At the end of each arm of a folding quadcopter sits a housing that carries the motor and shelters its speed controller. The origin is where the motor's vertical axis crosses the arm tube's; x points away from the aircraft.
- Tube: 30 mm outside, ending at x = −46.5. A clamp cap, 7 mm long, 41 mm wide and 17.5 mm high, reaching 18 mm below the axis, grips its end from below with M3 screws 17.5 mm either side.
- Motor on top: four M4 screws on any circle from 30 to 40 mm, heads below; shaft end 18 mm across, 4 mm deep.
- Controller: 65 × 35 × 20 mm, put in from below, with wires up to the motor.
- A flat cover closes the underside with M2.5 screws.
- Room: 26 mm above the axis, 24 mm below, 60 mm beyond the motor.
- Thrust 51 N upwards; knocks in handling.
- 800 a year, with no casting dies.

Without dies, a box with a motor face, a bay and a tube socket is milled from a 6061-T6 block. The socket is turned in between, and the part is anodised.

The body is 46 mm wide and 35.5 mm high, with a round nose 52.5 mm from the motor axis. The bay below is 42 mm wide and 29 mm deep, which leaves the controller room for its wires.

Thrust enters at four screws, so the top has diagonal ribs 11 mm wide with slots along them. Each slot has 3.5 mm of metal above the screw heads and a 7.4 mm channel below for the heads. Between the ribs, pockets 5 mm deep leave a 1.5 mm floor. A 22 mm recess clears the shaft end, and two slots pass the wires.

The socket holds 48 mm of tube. A pocket from below takes the cap, and two countersunk side holes take rivets that keep the motor face level.

CAD program (CadQuery, mm):

```python
"""Motor box."""

import cadquery as cq
from math import radians, sqrt, tan

M3, M3_PITCH = 3, 0.5
M2_5, M2_5_PITCH = 2.5, 0.45
DRILL_POINT = 140
TAP_DEPTH, TAP_DRILL_DEPTH = 7, 9  # blind threads
EDGE = 0.3  # edge break
LEAD_IN = 0.5
CLAMP_BORE = 30.05  # for 30 mm tube
CLAMP_BAND = 7
CLAMP_HOLE_PITCH = 35
SLEEVE_D = 33
FLUSH_HOLE_D = 2.5
FLUSH_HEAD_D = 5
FLUSH_ANGLE = 120
BOX_W, BOX_REAR, BOX_NOSE, BOX_NOSE_R = 46, -60.5, 52.5, 32
BOX_TOP, BOX_BOTTOM, BOX_CORNER_R = 17, -18.5, 4
BOX_SHOULDER_X, BOX_SHOULDER_ANGLE, BOX_SCOOP_R = -55, 60, 6.5  # the scooped rear corners
BOX_SOCKET_END, SOCKET_RIVET_X = -94.5, -77.5
BOX_STUB_END, BOX_STUB_W = BOX_SOCKET_END - 1, SLEEVE_D + 2  # the square stub that the socket is turned from
BOX_TUBE_END, BOX_WIRE_BORE = -46.5, 18
BOX_CAP_X = BOX_TUBE_END - CLAMP_BAND  # a clamp cap, from below, grips the tube's end in the socket
CAP_POCKET, CAP_POCKET_R = (11, 42), 3
BOX_RIM, BOX_POCKET_DEPTH, BOX_POCKET_REAR, BOX_POCKET_R = 1.5, 5, -45, 3
BOX_RIB_W, BOX_HUB_D = 11, 26
BOX_RECESS_D, BOX_RECESS_DEPTH, BOX_RECESS_R = 22, 4.5, 3
MOTOR_SLOT_W, MOTOR_CIRCLES = 4.2, (30, 40)  # motor screws: M3 or M4 on circles of 30 to 40
MOTOR_HEAD_W, MOTOR_SEAT_T = 7.4, 3.5  # room for ISO 4762 M4 heads all along the slots
BOX_HOLE_D, BOX_HOLE_Y = 4, 16.5
WIRE_SLOT, WIRE_SLOT_XS = (21.5, 8), (25, 36)
BOX_WALL, BOX_FLOOR, BAY_REAR, BAY_R = 2, 1.5, -42.5, 5  # speed controller bay
BAY_FRONT_CUT, BAY_REAR_CUT = (33, 48), 8  # corners left for the cover's screws
BAY_TOP = BOX_TOP - BOX_POCKET_DEPTH - BOX_FLOOR
GROOVE_L, GROOVE_W, GROOVE_DEPTH, GROOVE_PITCH, GROOVES = 29, 2, 0.6, 5.4, 4
GROOVE_XS, GROOVE_Z = (-29.5, 20), -1.5
COVER_SCREWS, COVER_SCREW_L = ((-41, 19.5), (40.5, 19)), 6


def both_sides(points):
    return [(x, side * y) for x, y in points for side in (1, -1)]


BOX_CAP_HOLES = both_sides([(BOX_CAP_X + CLAMP_BAND / 2, CLAMP_HOLE_PITCH / 2)])


def tapped_hole(d, pitch, thread=TAP_DEPTH, depth=TAP_DRILL_DEPTH):
    """A blind thread and its core hole, up from z = 0."""
    core = (d - pitch) / 2
    tip = depth + core / tan(radians(DRILL_POINT / 2))
    return (
        cq.Workplane("XZ")
        .polyline([(0, 0), (0, tip), (core, depth), (core, thread), (d / 2, thread), (d / 2, 0)])
        .close()
        .revolve(360, (0, 0, 0), (0, 1, 0))
    )


def nosed_strip(rear, z, inset=0):
    """The motor box's plan, from x = rear to its round nose."""
    half, radius, centre = BOX_W / 2 - inset, BOX_NOSE_R - inset, BOX_NOSE - BOX_NOSE_R
    shoulder = centre + sqrt(radius ** 2 - half ** 2)
    return (
        cq.Workplane("XY", origin=(0, 0, z))
        .moveTo(shoulder, half)
        .lineTo(rear, half)
        .lineTo(rear, -half)
        .lineTo(shoulder, -half)
        .threePointArc((centre + radius, 0), (shoulder, half))
        .close()
    )


def box_block():
    height = BOX_TOP - BOX_BOTTOM
    scoop_x = BOX_SHOULDER_X - (BOX_W - BOX_STUB_W) / 2 / tan(radians(BOX_SHOULDER_ANGLE))
    flank = [(BOX_SHOULDER_X, BOX_W / 2), (scoop_x, BOX_STUB_W / 2), (BOX_STUB_END, BOX_STUB_W / 2)]
    stub = (
        cq.Workplane("XY", origin=(0, 0, BOX_BOTTOM))
        .polyline(flank + [(x, -y) for x, y in flank[::-1]])
        .close()
        .extrude(height)
    )
    return (
        nosed_strip(BOX_SHOULDER_X, BOX_BOTTOM)
        .extrude(height)
        .union(stub)
        .edges("|Z")
        .filter(lambda e: abs(e.Center().y) > BOX_W / 2 - 0.01)
        .fillet(BOX_CORNER_R)
        .edges("|Z")
        .filter(lambda e: abs(e.Center().x - scoop_x) < 0.01)
        .fillet(BOX_SCOOP_R)
    )


def box_pockets():
    """The four pockets between the ribs."""
    floor = BOX_TOP - BOX_POCKET_DEPTH
    diagonal = cq.Plane(origin=(0, 0, floor), xDir=(1, 1, 0), normal=(0, 0, 1))
    ribs = (
        cq.Workplane(diagonal)
        .rect(2 * BOX_W, BOX_RIB_W)
        .extrude(BOX_POCKET_DEPTH)
        .union(cq.Workplane(diagonal).rect(BOX_RIB_W, 2 * BOX_W).extrude(BOX_POCKET_DEPTH))
        .union(cq.Workplane(diagonal).circle(BOX_HUB_D / 2).extrude(BOX_POCKET_DEPTH))
    )
    return (
        nosed_strip(BOX_POCKET_REAR, floor, BOX_RIM)
        .extrude(BOX_POCKET_DEPTH)
        .cut(ribs)
        .edges("|Z")
        .fillet(BOX_POCKET_R)
    )


def box_bay():
    side, nose = BOX_W / 2 - BOX_WALL, BOX_NOSE - BOX_WALL
    nose_y = sqrt((BOX_NOSE_R - BOX_WALL) ** 2 - (BAY_FRONT_CUT[1] - BOX_NOSE + BOX_NOSE_R) ** 2)
    return (
        cq.Workplane("XY", origin=(0, 0, BOX_BOTTOM))
        .moveTo(BAY_FRONT_CUT[1], nose_y)
        .lineTo(BAY_FRONT_CUT[0], side)
        .lineTo(BAY_REAR + BAY_REAR_CUT, side)
        .lineTo(BAY_REAR, side - BAY_REAR_CUT)
        .lineTo(BAY_REAR, -side + BAY_REAR_CUT)
        .lineTo(BAY_REAR + BAY_REAR_CUT, -side)
        .lineTo(BAY_FRONT_CUT[0], -side)
        .lineTo(BAY_FRONT_CUT[1], -nose_y)
        .threePointArc((nose, 0), (BAY_FRONT_CUT[1], nose_y))
        .close()
        .extrude(BAY_TOP - BOX_BOTTOM)
        .edges("|Z")
        .fillet(BAY_R)
    )


def cap_pocket():
    return (
        cq.Workplane("XY", origin=(BOX_CAP_X + CLAMP_BAND / 2, 0, BOX_BOTTOM))
        .rect(*CAP_POCKET)
        .extrude(-BOX_BOTTOM)
        .edges("|Z")
        .fillet(CAP_POCKET_R)
    )


def motor_slots(width, height):
    inner, outer = MOTOR_CIRCLES
    return (
        cq.Workplane("XY")
        .polarArray((inner + outer) / 4, 45, 360, 4)
        .slot2D((outer - inner) / 2 + width, width)
        .extrude(height)
    )


cover_hole, cap_hole = tapped_hole(M2_5, M2_5_PITCH, COVER_SCREW_L), tapped_hole(M3, M3_PITCH)
bore = CLAMP_BORE / 2

# tube socket
socket = (
    cq.Workplane("XY")
    .polyline([
        (BOX_STUB_END, 0), (BOX_SOCKET_END, 0), (BOX_SOCKET_END, SLEEVE_D / 2 - EDGE),
        (BOX_SOCKET_END + EDGE, SLEEVE_D / 2), (BOX_REAR, SLEEVE_D / 2),
        (BOX_REAR, BOX_W), (BOX_STUB_END, BOX_W),
    ])
    .close()
    .revolve(360, (0, 0, 0), (1, 0, 0))
)

# its bore, and the way for the wires
socket_bore = (
    cq.Workplane("XY")
    .polyline([
        (BOX_SOCKET_END, 0), (BAY_REAR, 0), (BAY_REAR, BOX_WIRE_BORE / 2),
        (BOX_TUBE_END, BOX_WIRE_BORE / 2), (BOX_TUBE_END, bore),
        (BOX_SOCKET_END + LEAD_IN, bore), (BOX_SOCKET_END, bore + LEAD_IN),
    ])
    .close()
    .revolve(360, (0, 0, 0), (1, 0, 0))
)

# for the motor's shaft end
recess = (
    cq.Workplane("XY", origin=(0, 0, BOX_TOP - BOX_RECESS_DEPTH))
    .circle(BOX_RECESS_D / 2)
    .extrude(BOX_RECESS_DEPTH)
    .faces("<Z")
    .edges()
    .fillet(BOX_RECESS_R)
)

wire_slots = (
    cq.Workplane("XY")
    .pushPoints([(x, 0) for x in WIRE_SLOT_XS])
    .slot2D(*WIRE_SLOT, angle=90)
    .extrude(BOX_TOP)
)
holes = (
    cq.Workplane("XY")
    .pushPoints(both_sides([(0, BOX_HOLE_Y)]))
    .circle(BOX_HOLE_D / 2)
    .extrude(BOX_TOP)
)

box = (
    box_block()
    .cut(socket)
    .cut(socket_bore)
    .cut(box_bay())
    .cut(box_pockets())
    .cut(cap_pocket())
    .cut(recess)
    .cut(motor_slots(MOTOR_HEAD_W, BOX_TOP - MOTOR_SEAT_T))
    .cut(motor_slots(MOTOR_SLOT_W, BOX_TOP))
    .cut(wire_slots)
    .cut(holes)
)

# cooling grooves
groove_points = [
    (x, GROOVE_Z + (i - (GROOVES - 1) / 2) * GROOVE_PITCH) for x in GROOVE_XS for i in range(GROOVES)
]
for y in (-BOX_W / 2, BOX_W / 2):
    box = box.cut(
        cq.Workplane("XZ", origin=(0, y, 0))
        .pushPoints(groove_points)
        .slot2D(GROOVE_L, GROOVE_W)
        .extrude(GROOVE_DEPTH, both=True)
    )

for plane, y in (("XZ", -SLEEVE_D / 2), ("ZX", SLEEVE_D / 2)):
    box = box.copyWorkplane(cq.Workplane(plane, origin=(SOCKET_RIVET_X, y, 0))).cskHole(
        FLUSH_HOLE_D, FLUSH_HEAD_D, FLUSH_ANGLE, depth=SLEEVE_D / 2
    )

for x, y in BOX_CAP_HOLES:
    box = box.cut(cap_hole.translate((x, y, 0)))
for x, y in both_sides(COVER_SCREWS):
    box = box.cut(cover_hole.translate((x, y, BOX_BOTTOM)))

result = box
```
